A toy quadcopter's roof has an opening that a decorated panel must fill flush, fitted by hand without tools and not meant to come off again. With z from the ground and y rearward from the craft's centre, the opening runs from y −32.2 to 47.8. It is 26 mm wide at the front edge and 41 at y −19. Behind that it takes in the whole spine, about 44 mm wide narrowing to 40. The roof's crown is 32 mm high in front and 29.4 behind. The side seams lie at z 26.5 at y 0 and fall 2.1 degrees rearward.

At each end, 0.15 mm outside the opening, stands a wall 22 mm wide. Its lower edge is at z 23 in front and z 20 behind. Yearly need: 100,000.

The two end walls offer their lower edges as catches, so the panel can hold itself with hooks and needs no screws. I mould it in ABS with a 1.0 mm wall, following the roof's curve, and leave 0.2 mm for the seam at both ends. The sides rest on the opening's edges.

Four hooks hang at x ±6.5, two at each end, each 5 mm wide and about 1.2 thick. Their barbs reach 0.6 mm under the walls, with 0.15 mm of vertical play so that they surely click. The front hooks are the shorter, about 8.1 mm from roof to catch. On the way in the barbs must pass the roof's edge, which stands 0.15 mm further in than the walls, so the hooks bend by 0.75 mm. Snapping in strains them by 1.5 × 1.2 × 0.75 / 8.1² = 2.1 %, close to the limit for ABS bent once. I accept it because the sum takes their roots as rigid, while the 1.0 mm roof that they hang from gives too.

The barbs' upper faces are flat, so pulling does not release them. They face outward past the panel's ends, where the mould can reach them from above without a slide.

The part in build123d (millimetres):

```python
"""Top panel."""

import functools
import math
from build123d import *

WALL = 1.0
ROOF_WALL = 1.0
RIB_DRAFT = math.tan(math.radians(0.6))
SEAM = 0.4
SNAP_PLAY = 0.15
PARTING = 14
LEAN_TOP = 34
PLAN = [(12.5, -84.8, 4), (28.7, -71, 8), (31.3, -54, 40), (32.6, -33, 14), (22.6, -20.5, 6), (21.2, 47.8, 8), (21.5, 61.5, 3)]
PLAN_ABOVE = [(12.2, -84, 3.5), (28, -70.6, 7.5), (28.6, -54, 40), (28.2, -32, 12), (21.8, -21.5, 6), (19.4, 47.8, 8), (12.6, 58.7, 3)]
FLANK_X = (18.5, 23, 28, 34)
CREASE_BLEND, ROOF_EDGE_R = 1.5, 1.3
ROOF = [
    (-90, 19.8, 11.0, 19.3, 0.18, 17.3, 16.2, 14.9, 12.0),
    (-76, 25.5, 12.3, 24.9, 0.24, 22.4, 21.6, 20.4, 16.8),
    (-62, 29.2, 13.0, 28.5, 0.28, 25.6, 25.0, 23.8, 19.0),
    (-48, 31.2, 13.4, 30.5, 0.26, 28.0, 27.3, 25.8, 20.5),
    (-34, 32.0, 13.9, 31.4, 0.20, 29.8, 28.4, 26.2, 21.0),
    (-20, 32.0, 14.0, 31.5, 0.20, 30.3, 28.6, 26.3, 22.0),
    (-6, 31.7, 14.1, 31.3, 0.24, 29.9, 28.2, 26.0, 23.0),
    (8, 31.2, 14.1, 30.8, 0.30, 29.2, 27.4, 25.3, 22.6),
    (22, 30.6, 14.1, 30.2, 0.32, 28.5, 26.6, 24.4, 21.7),
    (36, 30.0, 14.1, 29.6, 0.34, 27.8, 25.7, 23.4, 20.7),
    (50, 29.3, 14.1, 28.9, 0.36, 27.0, 24.8, 22.4, 19.5),
    (64, 28.1, 14.0, 27.7, 0.38, 25.7, 23.4, 20.9, 17.9),
]
PANEL_FRONT, PANEL_REAR = -32.2, 47.8
PANEL = [(13, PANEL_FRONT, 6), (18.3, -30, 1), (20.3, -18.8, 1), (26, -18.8, 0), (26, PANEL_REAR, 0)]
PANEL_SILL, PANEL_FALL = 26.5, 2.1  # height of its side seam at y = 0, and the seam's slope in degrees
HOOK_X, HOOK_W, HOOK_T, HOOK_BARB = 6.5, 5, 1.1, 0.6
HOOK_CATCH = {PANEL_FRONT: 23, PANEL_REAR: 20}  # height of the catch at each end


def mirrored(half):
    return [*half, *[(-x, y, r) for x, y, r in reversed(half)]]


def either_side(*places):
    return [(side * x, *rest) for x, *rest in places for side in (1, -1)]


def outline(corners, z=0.0, inset=0.0):
    """The closed outline through corners (x, y, radius), anticlockwise, moved inward by inset."""
    ends = []
    for k, (x, y, radius) in enumerate(corners):
        here = Vector(x, y, z)
        before, after = (Vector(*corners[(k + step) % len(corners)][:2], z) for step in (-1, 1))
        a, b = (here - before).normalized(), (after - here).normalized()
        turn = math.atan2(a.cross(b).Z, a.dot(b))
        inward = Vector(-a.Y - b.Y, a.X + b.X).normalized()
        here += inward * (inset / math.cos(turn / 2))
        r = max(radius - math.copysign(1, turn) * inset, 0.2) if radius else 0
        reach, bulge = r * math.tan(abs(turn) / 2), math.copysign(r / math.cos(turn / 2) - r, turn)
        ends.append((here - a * reach, here + inward * bulge, here + b * reach, r))
    edges = []
    for (start, middle, end, r), following in zip(ends, ends[1:] + ends[:1]):
        if r:
            edges.append(Edge.make_three_point_arc(start, middle, end))
        edges.append(Edge.make_line(end, following[0]))
    return Wire(edges)


def stack(corners, *levels):
    """A solid through one outline at levels of (height, inset): walls with their draft and bevels."""
    return Solid.make_loft([outline(corners, z, inset) for z, inset in levels], ruled=True)


def rectangle(x0, y0, x1, y1, radius=0):
    (x0, x1), (y0, y1) = sorted((x0, x1)), sorted((y0, y1))
    return [(x0, y0, radius), (x1, y0, radius), (x1, y1, radius), (x0, y1, radius)]


def block(x0, y0, x1, y1, z0, z1):
    return Solid.make_box(abs(x1 - x0), abs(y1 - y0), abs(z1 - z0), Plane((min(x0, x1), min(y0, y1), min(z0, z1))))


def rib(x0, y0, x1, y1, root, tip):
    """A rib or notch that has this size at its tip and grows toward its root."""
    return stack(rectangle(x0, y0, x1, y1), *sorted([(tip, 0), (root, -RIB_DRAFT * abs(tip - root))]))


def across(profile, x0, x1):
    """A profile of (y, z) drawn out along x."""
    return Solid.extrude(Face(Wire.make_polygon([(x0, y, z) for y, z in profile])), (x1 - x0, 0, 0))


@functools.cache
def roof(depth=0.0):
    """All that lies under the fuselage's top surface, or under a surface that much deeper."""
    sections = []
    for k, (y, crown, crease_x, crease_z, slope, *flank) in enumerate(ROOF):
        a, b = ROOF[max(k - 1, 0)], ROOF[min(k + 1, len(ROOF) - 1)]
        fall = (b[1] - a[1]) / (b[0] - a[0])
        xs, zs = (crease_x, crease_x + CREASE_BLEND, *FLANK_X), (crease_z, crease_z - slope * CREASE_BLEND, *flank)
        slopes = [slope, *[(zs[i - 1] - zs[min(i + 1, 5)]) / (xs[min(i + 1, 5)] - xs[i - 1]) for i in range(1, 6)]]
        zs = [z - depth * math.hypot(1, s, fall) for z, s in zip(zs, slopes)]
        middle = Vector(0, y, 2 * (crown - depth * math.hypot(1, fall)) - zs[0])
        edges = [Edge.make_bezier((-crease_x, y, zs[0]), middle, (crease_x, y, zs[0]))]
        for side in (1, -1):
            points = [Vector(side * x, y, z) for x, z in zip(xs, zs)]
            edges.append(Edge.make_spline(points, [(points[0] - middle) / 14, Vector(side, 0, -slopes[-1] * 1.2)], parameters=[0, 1.5, 5, 9.5, 14.5, 20.5], scale=False))
            edges.append(Edge.make_line((side * xs[-1], y, zs[-1]), (side * xs[-1], y, 0)))
        sections.append(Wire([*edges, Edge.make_line((-xs[-1], y, 0), (xs[-1], y, 0))]))
    return Solid.make_loft(sections)


@functools.cache
def canopy(wall=0.0, roof_wall=0.0):
    """Head and spine above the parting; with walls, the room inside them."""
    sides = Solid.make_loft([outline(mirrored(PLAN), PARTING, wall), outline(mirrored(PLAN_ABOVE), LEAN_TOP, wall * 1.08)], ruled=True)
    body = (sides & roof(roof_wall)).solid()
    if wall:
        return body
    top = [edge for face in body.faces() if face.normal_at().Z > 0.6 for edge in face.edges()]
    return body.fillet(ROOF_EDGE_R, [edge for edge in top if sum(edge.is_same(other) for other in top) == 1])


def panel_room(inset=0.0):
    """What the top panel takes of the fuselage."""
    above = block(-40, -60, 40, 70, 0, 20).moved(Location((0, 0, PANEL_SILL), (-PANEL_FALL, 0, 0)))
    return (stack(mirrored(PANEL), (20, inset), (40, inset)) & above).solid()


with BuildPart() as hooks:
    for y, way in ((PANEL_FRONT, -1), (PANEL_REAR, 1)):
        face, catch = y - way * SEAM / 2, HOOK_CATCH[y] - SNAP_PLAY
        reach = SEAM / 2 + 0.15 + HOOK_BARB
        profile = [(0, LEAN_TOP), (0.14, catch), (reach, catch), (reach, catch - 0.5), (0.1, catch - 1.8), (0.12 - HOOK_T, catch - 1.8), (-HOOK_T - 0.1, LEAN_TOP)]
        for (x,) in either_side((HOOK_X,)):
            hook = across([(face + way * dy, z) for dy, z in profile], x - HOOK_W, x + HOOK_W)
            add(hook & rib(x - HOOK_W / 2, y - 3, x + HOOK_W / 2, y + 3, LEAN_TOP, catch - 2))
    add(roof(ROOF_WALL / 2), mode=Mode.INTERSECT)
with BuildPart() as panel:
    add(canopy())
    add(canopy(WALL, ROOF_WALL), mode=Mode.SUBTRACT)
    add(panel_room(SEAM / 2), mode=Mode.INTERSECT)
    add(hooks.part)

result = panel.part
```
